The rear edge of a bench plotter's 700 mm wide deck needs a wall that stiffens it, closes the base and holds the mains inlet. Measured from mid-length and the wall's lower edge, the deck above has M4 clearance holes at 0, ±172.5 and ±345 mm, and a 1 mm bottom sheet has M3 clearance holes at 0, ±150 and ±300, all 5 mm in from the rear. The side walls end 10 mm short of the deck's rear edge, and the deck's underside is 36 mm above the bench, which the wall must not touch. The IEC C14 inlet sits at +120 and mid-height; its body is 27.1 x 19.6 mm, with M3 screws 40 mm apart. When the 26 kg machine hangs from handles 688 mm apart, this wall takes about 11 N m at mid-length. Indoor use; 200 a year.

A straight wall with holes is a length of flat bar, so I saw it from 6061 and mill only the ends, the inlet opening and the holes; it is then anodised. The 10 mm thickness fills the space behind the side walls and leaves 3 mm of metal on each side of an M4 thread in the top edge. At 32 mm high, the bar stays 4 mm clear of the bench.

The inlet opening is 27.5 x 20 mm with 1.6 mm corners, leaving 6 mm above and below. Even if the full 11 N m acted there, the remaining section of 1290 mm³ would see 8.5 MPa. The M4 threads go 11 mm deep from above and the M3 threads 6.5 mm from below. The inlet's two M3 threads go right through, so they can be tapped from inside, in one clamping with the earth thread.

Anodising can insulate the wall from the earthed deck, so without an earth point of its own a loose live wire at the inlet could make it live to the touch. An M4 thread 7 mm deep in its inner face, at +80 and mid-height, therefore takes a lug wired to the inlet's earth, on a toothed washer that bites through the anodising. The drill's point stops 1 mm short of the outer face.

The model, in CadQuery:

```python
"""Rear bar."""

import math
import cadquery as cq

PITCH = {3: 0.5, 4: 0.7}
DRILL_POINT = 140

DECK_W = 700
RIM_T, RIM_H = 10, 32
RIM_SCREWS_X = (-345, -172.5, 0, 172.5, 345)
INLET_X = 120
INLET_W = 27.5
INLET_H = 20
INLET_SCREWS = 40
EARTH_X, EARTH_THREAD = 80, 7  # for the earth lug's M4 screw, in the inner face
BOTTOM_SCREWS_X = (-300, -150, 0, 150, 300)
CORNER_R = 1.6


def tapped(face, size, points, depth):
    """Blind tapped holes that go into the part from points on a face."""
    core = (size - PITCH[size]) / 2  # the drill that goes first
    drilled = depth + 2 * PITCH[size]  # how deep the drill's full diameter goes
    tip = drilled + core / math.tan(math.radians(DRILL_POINT / 2))
    hole = (
        cq.Workplane("XZ")
        .polyline([(0, 0), (size / 2, 0), (size / 2, -depth), (core, -depth), (core, -drilled), (0, -tip)])
        .close()
        .revolve(360, (0, 0, 0), (0, 1, 0))
        .val()
    )
    return face.pushPoints(points).eachpoint(lambda loc: hole.moved(loc), useLocalCoordinates=True)


def make_rear_bar():
    top = cq.Workplane("XY", origin=(0, 0, RIM_H))
    bottom = cq.Workplane(cq.Plane(origin=(0, 0, 0), xDir=(1, 0, 0), normal=(0, 0, -1)))
    inner = cq.Workplane("XZ", origin=(0, -RIM_T / 2, RIM_H / 2))

    inlet = inner.center(INLET_X, 0).rect(INLET_W, INLET_H).extrude(-RIM_T).edges("|Y").fillet(CORNER_R)
    inlet_screws = (
        inner.pushPoints([(INLET_X - INLET_SCREWS / 2, 0), (INLET_X + INLET_SCREWS / 2, 0)])
        .circle(3 / 2)
        .extrude(-RIM_T)
    )

    return (
        cq.Workplane("XY")
        .box(DECK_W, RIM_T, RIM_H, centered=(True, True, False))
        .cut(inlet)
        .cut(tapped(top, 4, [(x, 0) for x in RIM_SCREWS_X], 11))
        .cut(tapped(bottom, 3, [(x, 0) for x in BOTTOM_SCREWS_X], 6.5))
        .cut(inlet_screws)
        .cut(tapped(inner, 4, [(EARTH_X, 0)], EARTH_THREAD))
    )


result = make_rear_bar()
```
